This bracket holds the far end of a horizontal lead screw that drives a 3D printer's bridge. It is clamped between the end of a side beam and a cross beam behind it, both 80 mm high; the side beam is 40 mm wide. Two M8 screws pass through, 20 mm above and below the beams' centre line. The lead screw's axis lies 80 mm above that line and must be true to the M8 screws within 0.2 mm. It runs in two flanged ball bearings, 13 mm across and 5 mm wide with a 15 × 1 mm flange, one from each side, which together take thrust both ways: 50 N running, 90 N when stalled. A sensor's cable has to pass through, 52 mm above the centre line and 6.3 mm to one side. The yearly need is 80.

The bracket is a flat 12.7 mm plate of 6061, so both clamping faces are plain and parallel. That thickness takes the two bearings with 4.7 mm between them.

Its lower part matches the beam, 40 × 80 mm. Above the beams it narrows to a 13 mm radius around the bearings, which leaves 6.5 mm of wall. An 18 × 21 mm window between beam and bearings passes the sensor's cable and leaves two legs.

The legs are weakest where they leave the beams, 40 mm below the screw: 90 × 40 = 3,600 N mm on two sections 11 × 12.7 mm gives 6 MPa. Stiffness matters more, and the tip moves under 0.01 mm.

It is milled from a block, with the bearing seat reamed to 12.99 mm for a light press. The M8 holes are only 8.1 mm, but that alone doesn't keep the screw's axis in place. An M8 thread may measure as little as 7.76 mm, which leaves 0.17 mm of play to each side. The bracket can then tilt on its two screws, 40 mm apart, and the axis moves four times as far: 0.68 mm, where 0.2 mm is allowed. So a straight bar must be held against the side beam and the bracket's 80 mm edge while the screws are tightened. That stops the tilt and leaves 0.17 mm.

The part in CadQuery (millimetres):

```python
"""Y bearing bracket."""

import math
import cadquery as cq

THICK_PLATE = 12.7
LEAD_IN = 0.3
CELL = 40
CORES = (-CELL / 2, CELL / 2)
BEAM_Z = 650
BEAM_TOP = BEAM_Z + CELL
FITTED_HOLE = 8.1
Y_SCREW_Z = 730
BEARING_D = 13
BEARING_SEAT = BEARING_D - 0.01  # N7
CROWN_R, WINDOW_W, WINDOW_H = 13, 18, 21

Y_SCREW_UP = Y_SCREW_Z - BEAM_Z

rise = Y_SCREW_Z - BEAM_TOP
lean = math.atan2(CELL / 2, rise) - math.asin(CROWN_R / math.hypot(CELL / 2, rise))
crown_x = CROWN_R * math.cos(lean)
crown_y = Y_SCREW_UP + CROWN_R * math.sin(lean)

bracket = (
    cq.Workplane("XY")
    .moveTo(CELL / 2, -CELL)
    .lineTo(CELL / 2, CELL)
    .lineTo(crown_x, crown_y)
    .threePointArc((0, Y_SCREW_UP + CROWN_R), (-crown_x, crown_y))
    .lineTo(-CELL / 2, CELL)
    .lineTo(-CELL / 2, -CELL)
    .close()
    .extrude(THICK_PLATE)
    .edges("|Z").edges("<Y")
    .fillet(2)
)

window = (
    cq.Workplane("XY", origin=(0, CELL, 0))
    .box(WINDOW_W, WINDOW_H, THICK_PLATE, centered=(True, False, False))
    .edges("|Z")
    .fillet(3.5)
)

result = (
    bracket.cut(window)
    .faces(">Z").workplane(origin=(0, 0, 0))
    .pushPoints([(0, c) for c in CORES])
    .cskHole(FITTED_HOLE, FITTED_HOLE + 2 * LEAD_IN, 90)
    .faces(">Z").workplane(origin=(0, 0, 0))
    .pushPoints([(0, Y_SCREW_UP)])
    .cskHole(BEARING_SEAT, BEARING_D + 2 * LEAD_IN, 90)
)
```
